Filled cartons of up to 25 kg ride on rollers at 0.4 m/s and must come to rest square at the place where a robot picks them. This part stops them. It spans two side frames of 3 mm sheet whose inner faces are 405 mm apart. Both frames have a 9 mm hole for an M8 × 16 screw, 16 mm above the top of the rollers. The cartons are at least 115 mm high and 235 wide, and their fronts give about 5 mm in a knock. The rollers turn underneath and must stay free. It is hit up to 16 times a minute in a dry hall; 40 a year are needed.

A straight round bar squares a carton by its whole front and has no edge to cut the card. A 25 kg carton at 0.4 m/s brings 2 J. If its front gives 5 mm, the force peaks near 2 × 2 / 0.005 = 800 N. Taken at mid-span that is 800 × 405 / 4 = 81,000 N mm, and on a 19.05 mm bar 119 MPa, about half the yield of S235.

With its axis 16 mm above the rollers, the bar's underside stays 6.5 mm above their tops, and it meets even the lowest carton well below its top.

It is sawn from bright bar to 405 mm, so it just fits between the frames. Each end has a blind M8 thread 15 mm deep. The screw reaches 13 mm in and pulls the thin web tight against the bar's end. Bright bar needs no turning, and zinc plating stands the rubbing better than paint.

CAD program (FreeCAD, mm):

```python
"""End stop."""

import math
import FreeCAD as App
import Part
from FreeCAD import Vector

LID_T = 3.04
PITCHES = {3: 0.5, 4: 0.7, 5: 0.8, 6: 1, 8: 1.25, 10: 1.5, 12: 1.75, 16: 2, 20: 2.5, 22: 1.5}
CONVEYOR = (930, 1335, 140, 1850)  # between the webs; ends
END_STOP = 19.05
Z = Vector(0, 0, 1)


def hole(point, way, d, depth, tap, thread):
    """Drilled into a face at the point, the given way; tapped to the depth "thread"."""
    return [
        Part.makeCylinder(tap / 2, thread, point, way),
        Part.makeCylinder(d / 2, depth, point, way),
        Part.makeCone(d / 2, 0, 0.3 * d, point + way * depth, way),
    ]


def tapped(d, length, grip, point, way):
    """A blind hole for a screw: thread, length and the thickness that it clamps."""
    pitch = PITCHES[d]
    thread = math.ceil(length - grip + 1.5 * pitch)
    return hole(point, way, round(d - pitch + 0.01, 1), thread + 2 * pitch, d, thread)


ROLLER_LONG = CONVEYOR[1] - CONVEYOR[0]

AXLE_HOLES = tapped(8, 16, LID_T, Vector(0, 0, 0), Z) + tapped(8, 16, LID_T, Vector(0, 0, ROLLER_LONG), -Z)
d = END_STOP

result = Part.makeCylinder(d / 2, ROLLER_LONG).cut(AXLE_HOLES).removeSplitter()
Part.show(result)
```
